Each drop side of a farm vehicle's bed is a thin sheet panel with three upright ribs. A stiffener along its top edge runs from rib to rib, in two equal lengths. People lean on it, and lift the side by it.

- Clear distance between two ribs: 550.5 mm.
- It lies on the panel's outer face, level with the panel's top. The panel is 196 mm high.
- It may stand out up to 100 mm before the vehicle gets too wide.
- The ribs' ends will be shaped to cover its section.
- When shut, the side's top is held only at its two end ribs, 1,111 mm apart. Load: 500 N outward at the middle rib.
- One person opens the side by hand, so mass counts.
- Outdoors, with spray; 600 a year.

Leaning out bends the rail across its depth, and lifting the side asks for little mass. A thin-walled tube answers both. I saw it from 60 x 30 x 1.5 mm S235 tube, 60 mm upright and 30 mm outward.

The bending moment at the middle rib is 500 N x 1,111 mm / 4 = 139 Nm. Across the 30 mm depth the section modulus is about 2,680 mm3, so the stress is 52 MPa. This counts on a weld at the middle rib too. One length weighs only 1.1 kg.

Standing out 30 mm uses less than a third of the room, and the rounded edges are comfortable to hold. The flat 60 mm face gives a long, steady seat on the thin panel for welding.

Both ends are cut square at 550.5 mm, so that they butt against the ribs, which cover them.

CAD program (CadQuery, mm):

```python
"""Side rail. Runs along the panel's top, from rib to rib."""

import cadquery as cq

PLATE = 5  # thickness of the ribs
BED_L = 1180
BOARD_DEEP = 32
SIDE_L = BED_L - 2 * BOARD_DEEP
SIDE_RAIL = (30, 60, 1.5)
RIB_YS = (-SIDE_L / 2 + PLATE / 2, 0, SIDE_L / 2 - PLATE / 2)


def box_section(w, h, wall, length):
    outer = cq.Workplane("XY").box(w, length, h).edges("|Y").fillet(2 * wall)
    inner = (
        cq.Workplane("XY")
        .box(w - 2 * wall, length, h - 2 * wall)
        .edges("|Y")
        .fillet(wall)
    )
    return outer.cut(inner)


SIDE_RAIL_L = RIB_YS[2] - PLATE

result = box_section(*SIDE_RAIL, SIDE_RAIL_L)
```
